Two cross-beams join the hulls of a small aluminium catamaran at the stern. Design the seat on the hull that each beam end bolts to.

The hull's wall there is upright, flat, 3 mm thick and made of 5052. It must stay watertight, so no screw may go through it. The beam is a 40 mm square tube with a 6 mm end plate, 104 long fore and aft and 54 high. From the plate's centre, its four 12 mm holes lie 38 fore and aft and 13 up and down. They take M8 screws with 4 mm thick washers, and their clearance lets the hulls be lined up.

Worst case, half the boat hangs from two such joints and gets a bump: 740 N down on each, with a moment of 74 N m about the fore-and-aft axis. Fresh water, often wet. 400 a year.

A 3 mm wall can't hold an M8 thread, and it may not be pierced. So the thread goes into a separate block, welded to the outside of the wall.

The block is sawn from 12 mm 6061 flat bar, then drilled and tapped M8 right through. The hull's skin closes the holes from behind. An M8 x 20 screw loses 4 to the washer and 6 to the end plate. That leaves 10 in the thread, and its tip stops 2 short of the skin.

The moment is held by the two rows, 26 apart: 74 / 0.026 = 2.8 kN, or 1.4 kN a screw. Over 10 mm of M8 thread that is roughly 11 MPa in shear.

Its face is 104 x 54, the same as the end plate, so the plate bears on it fully and the weld runs round a long outline. Each hole's centre lies 14 from the nearest edges.

The part in CadQuery (millimetres):

```python
"""Beam pad."""

import cadquery as cq

PAD = (60, 80, 12)
BEAM_PLATE, BEAM_HOLES = (104, 54), (76, 26)

t = PAD[2]
d = 8

result = (
    cq.Workplane("XY")
    .rect(*BEAM_PLATE)
    .extrude(t)
    .faces(">Z")
    .workplane(origin=(0, 0, t))
    .rarray(*BEAM_HOLES, 2, 2)
    .hole(d)
)
```
